- Connects a robot wrist's gear to the next link. Heights are from the joint's turning plane, toward the link.
- Gear: a standing body 55 mm across, with screw heads up to 40 mm high. Its turning output ring, 38 mm across, ends at 43 mm. The ring has six M4 threads on a 28 mm circle and a 3 mm dowel hole on the same circle.
- Link: its shell slides over from the front. Bore 65 mm from 1.6 to 10.4 mm, then 64 mm. Six radial M3 screws at 6.4 mm height; a 2 × 2 × 8 mm key clocks it.
- Rotary seal, 55 × 61 × 3 mm, at 0.6 mm; its lip runs on the standing body.
- Wires leave through the middle, in a tube that turns with the output ring. Its nut, 10 mm across flats and 2 mm thick, goes on from the front against the ring's end, after this part is screwed on.
- The shell's joint must be sealed to IP54.
- Peak torque 28 N m, either way.
- 3,000 a year.

The output ring lies at the front and the link grips at the back, so the part is a cup turned over the gear. It is turned from 6061 bar in two chuckings.

Its bore is 56 mm, 0.5 mm clear of the standing gear, and the wall beyond the seat is 2 mm. Toward the turning plane it thickens to the 65 mm seat, with threads for the six radial screws, a pocket for the key and a collar that the shell stops on. An O-ring groove lies behind screws and key, on the narrower 64 mm step, so the ring isn't cut when the shell slides on. The six radial threads open into the gear's space and bypass this ring, so their screws go in with medium thread locker, which also seals their holes.

The floor is 4 mm thick and centres on the output ring over 2.5 mm. Six countersunk M4 screws clamp it. At 4 kN each and friction of 0.12 they hold 6 × 4,000 × 0.12 × 0.014 = 40 N m, above the 28 asked. A pressed dowel sets the angle, and a 16 mm hole passes the wires and their tube's nut, which is 11.5 mm across corners.

CAD program (CadQuery, mm):

```python
"""Small output cup."""

import cadquery as cq

SEAM = 0.4  # each shell ends so far from its turning plane
LEAD_IN = 0.5
BAND_W = 12
CLEAR_D = 4.5
SINK_D = 8.96  # heads of ISO 10642
SEAT_CORD_WIDTH, SEAT_CORD_DEPTH = 1.4, 0.78  # groove of the O-ring round the seat
SEAT = 14  # a shell grips a cartridge so far from the turning plane
SEAT_PLAY = 0.02  # on the radius
COLLAR = 1.2  # width and height of the collar that a shell stops on
ROW = SEAM + BAND_W / 2  # the rows of radial screws
KEY_W, KEY_LENGTH, KEY_SUNK, KEY_Z = 2, 8, 1.2, 5.9  # DIN 6885: one clocks each seat
SEAT_GROOVE = 11.4  # a seat's O-ring lies behind its key and screws
STEP_Z, STEP_HEIGHT = 10.4, 0.5  # its bore is narrower, behind a cone
PILOT = 2.5  # centres the gear, on the motor housing and in the output cup
SEAL_LAND_Z = 0.6  # the joint's lip seal runs from here on the motor housing
SEAL_WIDTH = 3
CUP_FLOOR, CUP_HOLE_R = 4, 8
DOWEL_D = 3

seat_r = 32.5
screw = 3
screw_angles = [30 + 60 * k for k in range(6)]
nose = 13
gear_r = 27.5
gear_body = 24
pitch_r = 17.8
output_screw_r = 14

seal_r = seat_r - STEP_HEIGHT
gear_length = gear_body + 3.5 + PILOT
output_r = pitch_r + 1.2
floor_z = nose + gear_length
cup_end = floor_z + CUP_FLOOR
lip_seal_r = gear_r + 3

# The cup's stepped outside and inside, as (radius, z) corners toward +z
seat, land = seat_r - SEAT_PLAY, seal_r - SEAT_PLAY
groove_r = seal_r - SEAT_CORD_DEPTH
bore, ledge, pocket = gear_r + 0.5, floor_z - PILOT, SEAL_LAND_Z + SEAL_WIDTH
outside = [
    (seat_r + COLLAR, SEAM),
    (seat_r + COLLAR, SEAM + COLLAR),
    (seat, SEAM + COLLAR),
    (seat, STEP_Z - 0.3),
    (land, STEP_Z + 0.2),
    (land, SEAT_GROOVE),
    (groove_r, SEAT_GROOVE),
    (groove_r, SEAT_GROOVE + SEAT_CORD_WIDTH),
    (land, SEAT_GROOVE + SEAT_CORD_WIDTH),
    (land, SEAT - 0.6),
    (seal_r - LEAD_IN, SEAT),
    (bore + 2, SEAT),
    (bore + 2, cup_end - 3),
    (bore - 1, cup_end),
]
inside = [
    (lip_seal_r + 0.3, SEAM),
    (lip_seal_r, SEAM + LEAD_IN),
    (lip_seal_r, pocket),
    (bore, pocket),
    (bore, ledge),
    (output_r + 0.3, ledge),
    (output_r, ledge + 0.3),
    (output_r, floor_z),
    (CUP_HOLE_R, floor_z),
    (CUP_HOLE_R, cup_end),
]
cup = (
    cq.Workplane("XZ")
    .polyline(outside + inside[::-1])
    .close()
    .revolve(360, (0, 0, 0), (0, 1, 0))
)

# Key pocket, opening toward -x
key_plane = cq.Plane(origin=(KEY_SUNK - seat_r, 0, KEY_Z), xDir=(0, 0, 1), normal=(-1, 0, 0))
cup = cup.cut(cq.Workplane(key_plane).slot2D(KEY_LENGTH, KEY_W).extrude(KEY_W))

# Radial screw holes, at the thread's outer diameter
screw_hole = (
    cq.Workplane("YZ", origin=(gear_r, 0, ROW))
    .circle(screw / 2)
    .extrude(seat_r - gear_r + 0.2)
)
for angle in screw_angles:
    cup = cup.cut(screw_hole.rotate((0, 0, 0), (0, 0, 1), angle))

# Output screws and dowel
cup = (
    cup.faces(">Z")
    .workplane(origin=(0, 0, cup_end))
    .polarArray(output_screw_r, screw_angles[0], 360, len(screw_angles))
    .cskHole(CLEAR_D, SINK_D, 90)
)
cup = (
    cup.faces(">Z")
    .workplane(origin=(0, 0, cup_end))
    .pushPoints([(-output_screw_r, 0)])
    .hole(DOWEL_D - 0.02)  # press fit
)

result = cup
```
